This gear takes the drive from a reducer to the central gear of a robot's platform lift, at 8.5 N m and 100 rpm under full load. Heights are from the spacer face that it sits on: the 16 mm shaft ends at 23 mm and holds a 5 x 5 x 20 key from 1 to 21 mm, while the mating steel gear (module 2, 108 teeth, 20 degrees) lies from 28 to 38 mm with its axis 140 mm away. An M6 screw in the shaft's end clamps the gear down through a 22 mm washer. Gear and reducer must drop out together, the gear through an 81 mm hole, the gears are greased for life, and 100 are made a year.

The centre distance settles the teeth: 140 mm at module 2 makes 140 teeth in all, so this gear has 32. Its tip diameter is 68 mm, which passes the 81 mm hole.

The mating teeth lie beyond the shaft's end. A 30 mm hub therefore rises 28 mm from the seat and carries a 10 mm toothed rim above the shaft. The 16 mm bore runs right through, so the end screw reaches the shaft and its washer bears on the rim's top face. The keyway leaves 4.7 mm of hub wall.

The tooth force is 8.5 N m / 0.032 m = 266 N. Over a 10 mm face that bends the teeth with about 37 MPa, so C45 needs no hardening. The blank is turned, the keyway broached and the teeth hobbed, each tooth thinned by 0.2 mm for backlash.

The part in build123d (millimetres):

```python
"""Lift pinion. The spacer face that it sits on is at z = 14."""

from functools import cache
from math import acos, cos, pi, radians, sin, tan
from build123d import *

MODULE = 2
PINION_TEETH = 32
BACKLASH = 0.2
GEAR_Z, GEAR_W = 42, 10  # underside of the toothed rim, and its width
PINION_Z = 14
Z = Vector(0, 0, 1)
CUT = Mode.SUBTRACT
PINION = [(16, PINION_Z, 0.5), (30, PINION_Z, 0.5), (30, GEAR_Z), (MODULE * (PINION_TEETH + 2), GEAR_Z), (MODULE * (PINION_TEETH + 2), GEAR_Z + GEAR_W), (16, GEAR_Z + GEAR_W, 0.5)]
PINION_KEYWAY = (5, 10.3)


def point(place, *p):
    return (place * Pos(*p)).position


def way(place, *d):
    return point(place, *d) - place.position


def block(x, y, z, mode=Mode.ADD, on=Location()):
    """A box; each side is a (from, to) pair, or a size about zero."""
    spans = [v if isinstance(v, tuple) else (-v / 2, v / 2) for v in (x, y, z)]
    with Locations(on * Pos(*((a + b) / 2 for a, b in spans))):
        Box(*(abs(b - a) for a, b in spans), mode=mode)


def broken(section):
    """A half section as (radius, height) corners, with its chamfers cut."""
    corners, out = [Vector(p[0] / 2, p[1]) for p in section], []
    for k, p in enumerate(section):
        near = (corners[k - 1], corners[(k + 1) % len(corners)])
        out += [corners[k] + (q - corners[k]).normalized() * p[2] for q in near] if len(p) > 2 else [corners[k]]
    return [(p.X, p.Y) for p in out]


def outline(corners, radius=0, on=Location()):
    with BuildSketch(Plane(on)) as sketch:
        Polygon(*corners, align=None)
        if radius:
            fillet(sketch.vertices(), radius)
    return sketch.sketch


def turned(section, mode=Mode.ADD, on=Location()):
    revolve(outline(broken(section), on=on * Plane.XZ.location), Axis(on.position, way(on, 0, 0, 1)), mode=mode)


def toothed(teeth, z):
    """The outline of a spur gear with 20 degree involute flanks and a tooth on +x."""
    pitch_r, pressure = MODULE * teeth / 2, radians(20)
    base, tip, root = pitch_r * cos(pressure), pitch_r + MODULE, pitch_r - 1.25 * MODULE

    def flank(tooth, side):
        for k in range(6):
            r = root + (tip - root) * k / 5
            roll = acos(min(base / r, 1))
            a = 2 * pi * tooth / teeth + side * ((pi * MODULE / 2 - BACKLASH) / (2 * pitch_r) + tan(pressure) - pressure - tan(roll) + roll)
            yield r * cos(a), r * sin(a)

    with BuildSketch(Plane.XY.offset(z)) as sketch:
        edges = []
        for tooth in range(teeth):
            rising, falling = list(flank(tooth, -1)), list(flank(tooth, 1))[::-1]
            edges += [Edge.make_spline([Vector(p) for p in rising]), Edge.make_line(rising[-1], falling[0]),
                      Edge.make_spline([Vector(p) for p in falling]), Edge.make_line(falling[-1], next(flank(tooth + 1, -1)))]
        add(Face(Wire(edges)))
    return sketch.sketch


def hub_gear(section, teeth, keyway):
    turned(section)
    with BuildSketch(Plane.XY.offset(GEAR_Z)) as blank:
        Circle(MODULE * teeth)
    extrude(blank.sketch - toothed(teeth, GEAR_Z), GEAR_W, dir=Z, mode=CUT)
    block((0, keyway[1]), keyway[0], 200, CUT)


@cache
def make_lift_pinion():
    with BuildPart() as p:
        hub_gear(PINION, PINION_TEETH, PINION_KEYWAY)
    return p.part


result = make_lift_pinion()
```
